Outer skin for a robot's camera tower, covering three sides; a 256 mm wide door closes the right side. It is lowered over the finished frame. Datum: the tower's middle, z from the floor, in mm.

- It stands on the deck at z 405, inside a collar opening of 341.6 × 261.6 with 40.8 corners, around a plate of 330 × 250. A cap closes it at z 1588.
- Frame: aluminium, outer faces at x ±151 and y ±111. M5 nuts at the back, y ±75, z 700, 1095, 1555. At each nut a pad 15 thick, bonded inside the skin, fills the gap to the frame; its hole for the screw is 9 wide.
- Left side: windows of 27.8 diameter at z 575 and 1495, and a bezel of 186 × 44 centred 62 below each.
- Front: sensor housing, 112 × 36, at z 1138.
- Back: stop button, 22 neck, at z 1150; air for a fan at z 1495, entering low.
- 10 to 35 °C. 100 a year. A mould may cost 3,000 euros.

The skin is over a metre tall but curves only one way, so it can start as flat sheet. I use 4 mm ABS, about 861 × 1,183 mm. All its openings are routed in the flat, since a laser would melt their edges and give off toxic fumes, then it is bent hot over a simple form at four corners of 40 mm radius and painted. That avoids a tall mould.

The outside is 340 × 260 mm, 0.8 mm clear of the collar. The right side stays open by 258 mm, which gives the door a 1 mm seam at each edge. The two corners beside it are kept, and they stiffen the free edges.

ABS grows more than aluminium. Over the 1,150 mm from the deck to the top screws, 25 degrees makes a difference of about 1.9 mm. The six screw holes are therefore upright slots that allow 2 mm each way.

Printed inserts get 0.4 mm of play all round. Air passes through two groups of eight slots, 76 × 5 mm, at z 500 and 1495, too narrow for a finger.

CAD program (CadQuery, mm):

```python
"""Shell."""

import cadquery as cq

CLEAR = {3: 3.4, 4: 4.5, 5: 5.5, 6: 6.6, 8: 9}  # ISO 273 clearance holes
SEAM = 1
DECK_TOP = 405
STOP_HOLE = 22.3
TOWER_LONG = 340
TOWER_WIDE = 260
TOWER_R = 40
TOWER_TOP = 1592
SKIN = 4
DOOR_WIDE = 256
EYE_Z = 1138
EYE_WIDE = 112
EYE_HIGH = 36
LENS_Z, LENS_HOLE, DEPTH_BELOW = (575, 1495), 28, 62  # the two shelf heads
BEZEL_WIDE = 186
BEZEL_HIGH = 44
BEZEL_R = 20
VENT_Z, VENT = (500, 1495), (76, 5, 10, 8)  # slots in the back: length, width, pitch, count
TOWER_STOP_Z = 1150  # a second stop button in the back, at hand height
SHORT_RAIL_Z = (448, 700, 1095, 1555)
PAD_Y = 75
PAD_Z = SHORT_RAIL_Z[1:]
SHELL_FLOAT = 2
INSET_PLAY = 0.4

SHELL_TOP = TOWER_TOP - SKIN
# planes on the tower's walls, local y up
LEFT_FACE = cq.Plane.named("XZ", (0, TOWER_WIDE / 2, 0))  # normal into the tower
BACK_FACE = cq.Plane.named("YZ", (-TOWER_LONG / 2, 0, 0))  # normal into the tower
EYE_PLACE = cq.Plane.named("YZ", (TOWER_LONG / 2, 0, EYE_Z))  # normal out of the tower


def tower(grow):
    return (
        cq.Workplane("XY", origin=(0, 0, DECK_TOP))
        .rect(TOWER_LONG + 2 * grow, TOWER_WIDE + 2 * grow)
        .extrude(SHELL_TOP - DECK_TOP)
        .edges("|Z")
        .fillet(TOWER_R + grow)
    )


door = (
    cq.Workplane("XY", origin=(0, -TOWER_WIDE / 2, DECK_TOP))
    .rect(DOOR_WIDE + 2 * SEAM, TOWER_WIDE)
    .extrude(SHELL_TOP - DECK_TOP)
)
shell = tower(0).cut(tower(-SKIN)).cut(door)

lenses = (
    cq.Workplane(LEFT_FACE)
    .pushPoints([(0, z) for z in LENS_Z])
    .circle(LENS_HOLE / 2)
    .extrude(SKIN)
)
bezels = (
    cq.Workplane(LEFT_FACE)
    .pushPoints([(0, z - DEPTH_BELOW) for z in LENS_Z])
    .rect(BEZEL_WIDE + 2 * INSET_PLAY, BEZEL_HIGH + 2 * INSET_PLAY)
    .extrude(SKIN)
    .edges("|Y")
    .fillet(BEZEL_R + INSET_PLAY)
)
eye = (
    cq.Workplane(EYE_PLACE)
    .slot2D(EYE_WIDE + 2 * INSET_PLAY, EYE_HIGH + 2 * INSET_PLAY)
    .extrude(-SKIN)
)
length, width, pitch, count = VENT
vents = (
    cq.Workplane(BACK_FACE)
    .pushPoints([(0, z + (i - (count - 1) / 2) * pitch) for z in VENT_Z for i in range(count)])
    .slot2D(length, width)
    .extrude(SKIN)
)
pads = (
    cq.Workplane(BACK_FACE)
    .pushPoints([(y, z) for z in PAD_Z for y in (-PAD_Y, PAD_Y)])
    .slot2D(2 * SHELL_FLOAT + CLEAR[6], CLEAR[6], 90)
    .extrude(SKIN)
)
stop = cq.Workplane(BACK_FACE).center(0, TOWER_STOP_Z).circle(STOP_HOLE / 2).extrude(SKIN)

result = shell.cut(lenses).cut(bezels).cut(eye).cut(vents).cut(pads).cut(stop)
```
